A tool's hanging post, square tube of 63.5 mm with a 3 mm wall and 8 mm corners, must come off a manipulator's wrist for service. The wrist ends in a flange 114 mm across and 12.7 thick, with four 9 mm holes at 45 degrees to the post's sides on a 96 mm circle, a 40 mm pilot that projects 5 mm, and a 12 mm stop pin, 46 mm from the axis over one side of the post, that projects 11.3. What joins the post to it, on 120 new manipulators a year, carries 1 kN of weight and 260 N m of tipping, and four ribs will stand under it against the middles of the post's sides. They are 6.35 mm thick, and each meets it from 6 to 20 mm outside the post.

The post's corners reach 41.6 mm from the axis and the screws stand at 48. That leaves 6.4 mm, too little for an M8 nut and a spanner, so the screws come from above into threads in this flange. At 12.7 mm thick it takes a 25 mm screw with 12 mm of thread. Tipping pulls about 260 / 0.068 / 2 = 1.9 kN on each of two screws, and the weight adds 0.25 kN to each of the four, which is little for M8.

The disc matches the wrist's 114 mm. Its 40 mm bore fits the pilot, and a welding jig holds it by the same bore, so the post comes out central.

A 12.1 mm hole steadies the stop pin's foot. It is blind, 7 mm deep from above with a flat floor, because a through hole would take the seat of the rib below: the rib meets the flange from 37.8 to 51.8 mm off the axis and the hole runs from 40.0 to 52.1, or from 40.9 to 51.1 at the rib's faces, so under 4 of 14 mm would be left to weld. The blind hole leaves 5.7 mm of plate over the rib. A pin that projects 11.3 mm would strike its floor and hold the flanges 4.3 mm apart, so the wrist's designer is asked for a pin 50 mm long instead of 55. That one projects 6.3 mm, and ends 0.7 mm above the floor. Laser-cut S235 plate is bored, drilled and milled before it is welded on. The threads are tapped afterwards, because the 3 mm weld round the post reaches 44.6 mm from the axis at the corners, and the threads begin at 44.

The model, in FreeCAD:

```python
"""Top flange."""

import FreeCAD as App
import Part
from FreeCAD import Vector
from math import cos, radians, sin

T13 = 12.7
LEAD = 0.5
WRIST_STOP = dict(pin=46, dowel=(12, 50))
WRIST_SCREWS = (96, 4, 45)  # pitch circle, count, first angle
TOP_FLANGE_D, TOP_PILOT = 114, 40


def polar(r, angle):
    return r * cos(radians(angle)), r * sin(radians(angle))


def bolt_circle(pcd, count, start=0):
    return [polar(pcd / 2, start + 360 * k / count) for k in range(count)]


def level(points, z):
    return [Vector(x, y, z) for x, y in points]


def bore(shape, places, d, depth, lead=0):
    """A plain hole; lead chamfers its mouth."""
    for p in places:
        shape = shape.cut(Part.makeCylinder(d / 2, depth, p - Vector(0, 0, depth)))
        if lead:
            shape = shape.cut(Part.makeCone(d / 2, d / 2 + lead, lead, p - Vector(0, 0, lead)))
    return shape


part = Part.makeCylinder(TOP_FLANGE_D / 2, T13)
part = bore(part, [Vector(0, 0, T13)], TOP_PILOT, T13, LEAD)
part = bore(part, level(bolt_circle(*WRIST_SCREWS), T13), 8, T13)
part = bore(part, [Vector(WRIST_STOP["pin"], 0, T13)], WRIST_STOP["dowel"][0] + 0.1, 7, LEAD)  # steadies the stop pin's foot; blind, for the rib welded on below

result = part
Part.show(result)
```
